- One of three upright posts that guide the moving plate of a compact lift and hold the lift's upper plate at its distance.
- Datum: the post's axis; top face of the lower plate at z = 0.
- Lower plate: 14 mm bore, 4.5 mm deep, with an M8 screw coming up on the axis.
- Upper plate: underside at z = 119, with the same bore and an M8 screw coming down.
- A bronze bush with a 20 mm bore, 57 mm long, slides 60 mm along it.
- Three ball screws also locate the moving plate, so the guide must leave 0.1 mm of play.
- Side load: up to 0.9 kN, from the peak torque of a turntable and from braking. No vertical load from the payload.
- Indoors, lightly greased, several hundred strokes a day.
- 900 a year.

Sliding in bronze asks for a hard, smooth surface, so I start from hardened shafting, turn the ends, and grind the running length to 19.9 mm. In the 20 mm bush that gives the 0.1 mm of play.

Shoulder to shoulder it is 119 mm, which alone sets the distance between the plates. At each end a 13.96 mm spigot, 4 mm long, centres it in its 14 mm bore without touching the bottom. An M8 thread, 16 mm deep, pulls each shoulder down square.

With 0.9 kN at mid-length, and the ends taken as free, bending is 900 x 119/4 = 27 N m. On a 19.9 mm section that is 35 MPa, so stiffness and wear decide the diameter, not strength. Both ends are alike, so it can't be fitted upside down.

The part in CadQuery (millimetres):

```python
"""Guide post."""

from math import radians, tan
import cadquery as cq

PITCH = {3: 0.5, 4: 0.7, 5: 0.8, 6: 1, 8: 1.25, 10: 1.5}
LEAD_IN = 0.5
BASE_Z = 64
BASE_T = 25
BASE_TOP = BASE_Z + BASE_T
TOP_Z = 208
POST_D, SPIGOT_D, SPIGOT_L = 20, 14, 4


def tap(size, depth):
    """Blind threads, drilled three pitches deeper."""
    r = round(size - PITCH[size], 1) / 2
    deep = depth + 3 * PITCH[size]
    return (
        cq.Workplane("XZ")
        .polyline([(0, 0), (size / 2, 0), (size / 2, -depth), (r, -depth),
                   (r, -deep), (0, -deep - r / tan(radians(59)))])
        .close()
        .revolve(360, (0, 0, 0), (0, 1, 0))
    )


POST_L, POST_FIT, SPIGOT_FIT = TOP_Z - BASE_TOP, POST_D - 0.1, SPIGOT_D - 0.04

c, top = LEAD_IN, POST_L + SPIGOT_L
post = cq.Workplane("XY").circle(POST_FIT / 2).extrude(POST_L).faces("<Z or >Z").edges().chamfer(c)
spigots = (
    cq.Workplane("XY", origin=(0, 0, -SPIGOT_L))
    .circle(SPIGOT_FIT / 2)
    .extrude(top + SPIGOT_L)
    .faces("<Z or >Z")
    .edges()
    .chamfer(c)
)
thread = tap(8, 16)

result = (
    post.union(spigots)
    .cut(thread.translate((0, 0, top)))
    .cut(thread.rotate((0, 0, 0), (1, 0, 0), 180).translate((0, 0, -SPIGOT_L)))
)
```
